- Stiffens a wafer cage along its top, between one end disc and the centre ring. A second piece continues behind the ring, which must not be cut through.
- Datum: the seat floor in the end disc. The floor in the centre ring is 231.5 mm away, and both seats are 2 mm deep.
- Centre line 142 mm from the rotor's axis. The discs are solid from radius 128 to 158 and will be seated to suit the section.
- Load: its own pull at 2,500 rpm.
- Any hollow must stay dry; it can be vented through a 3 mm hole in the end disc for welding and a leak test, and the hole is then plugged and welded shut.
- 200 a year, in deionised water with acid traces, up to 80 °C.

A member that carries only itself gains nothing from being solid. At 2,500 rpm a solid 25 mm bar at this radius would see about 107 MPa in bending, and a 25 × 2 mm tube about 63, so I take the tube.

The 25 mm diameter fills most of the 30 mm band of ring and leaves 1.5 mm inside and 3.5 mm outside. The piece is seamless 316L, which welds well and stands the acid traces.

It is sawn square to 231.5 mm, so both ends stand on their seat floors and set the spacing of the discs. Nothing else is machined: the ends disappear under welds that run all round and seal it, and the vent is in the disc, where its plug closes it after the leak test.

The part in FreeCAD (millimetres):

```python
"""Top tube."""

import FreeCAD as App
import Part
from FreeCAD import Vector

CAGE_L = 487
FRONT_T, PLATE_T = 10, 12
CENTRE_T = 10
SEAT = 2
PLATE_Z = CAGE_L - PLATE_T
CENTRE_Z = (FRONT_T + PLATE_Z - CENTRE_T) / 2
TUBE_D = 25
TUBE_Z = FRONT_T - SEAT
TUBE_WALL = 2
BAY_L = CENTRE_Z + SEAT - TUBE_Z

tube = Part.makeCylinder(TUBE_D / 2, BAY_L)
bore = Part.makeCylinder(TUBE_D / 2 - TUBE_WALL, BAY_L + 2, Vector(0, 0, -1))

result = tube.cut(bore)
Part.show(result)
```
